Top rail for the short sides of a work platform on a floodlight mast. It also ties the end of the lamp frame, which stands in front of the platform. Datum: the rear post's back face and the floor's upper face.

- Two posts with their outer faces in one plane, at 0 to 50 mm and 1,150 to 1,200 mm forward.
- The rear handrail ends at that plane and reaches 40 mm behind the datum; this rail covers its end.
- Top of the rail 1,100 mm above the floor.
- The lamp frame's M12 bolt crosses the rail 1,503 mm forward and 1,077 mm up. It needs 2 mm of float all round. Its nut, with a flange of 26 mm, sits on the outside.
- Loads: 330 N sideways, midway between the posts; 2,500 N lengthwise from wind on the lamp frame.
- Outdoors.
- 120 a year, half for the left side and half for the right.

An angle suits a rail that lies flat on two posts and takes a bolt at one end. The nut bears on a single open leg, and there is no cavity to vent for galvanising. It is sawn from S235 angle, 40 x 40 x 4 mm.

Between the posts, 330 N x 1,100 mm / 4 over 1,240 mm³, skew bending counted, gives 73 MPa. The wind's 2,500 N averages 10 MPa on the 240 mm² beside the bolt hole.

The heel is on top, with one leg pointing outward, so a hand meets a flat face. The bolt hole lies 23 mm below it. That leaves the nut's flange 6 mm under the outward leg and 4 mm from the lower edge. The hole is 16 mm, for the float.

The rail is 1,603 mm long: it covers the rear rail's end and runs 60 mm past the bolt. The same hole is drilled 60 mm from the other end too. Turned round, one piece then serves either side.

The model, in build123d:

```python
"""Side handrail. The origin is on the heel, at one end; x points outward, y down, and z along the rail.
HAND_Z counts from the deck's underside, 85 below the floor's upper face; DECK_BACK and FRAME_X count from the mast's axis."""

from math import cos, radians, tan
from build123d import *

DECK_BACK = -910
GUARD = 40
GUARD_T = 4
HAND_Z = 1185
RAIL_GAUGE, RAIL_OVER = 23, 60  # the bolt at the lamp frame: below the rail's top, and from its end
LEAN, FRAME_X = 15, 282  # the frame's plane meets the deck's underside at FRAME_X
RAIL_HOLE = 16
X = Vector(1, 0, 0)
UP = (Align.CENTER, Align.CENTER, Align.MIN)


def frame_x(z, behind=0):
    """Where the lamp frame's plane, or one behind it, lies at a height above the deck's underside."""
    return FRAME_X + z * tan(radians(LEAN)) - behind / cos(radians(LEAN))


def drill(d, points, way, depth):
    with Locations(*[Plane(point, z_dir=way) for point in points]):
        Cylinder(d / 2, depth, align=UP, mode=Mode.SUBTRACT)


def angle_section(leg, wall, short_leg=None):
    other = short_leg or leg
    with BuildSketch() as section:
        Polygon((0, 0), (leg, 0), (leg, wall), (wall, wall), (wall, other), (0, other), align=None)
    return section.sketch


def side_rail_length(top):
    return round(frame_x(top - RAIL_GAUGE)) + RAIL_OVER - DECK_BACK + GUARD


top = HAND_Z

length = side_rail_length(top)
with BuildPart() as rail:
    extrude(angle_section(GUARD, GUARD_T), length)
    drill(RAIL_HOLE, [(0, RAIL_GAUGE, z) for z in (RAIL_OVER, length - RAIL_OVER)], X, GUARD_T)

result = rail.part
```
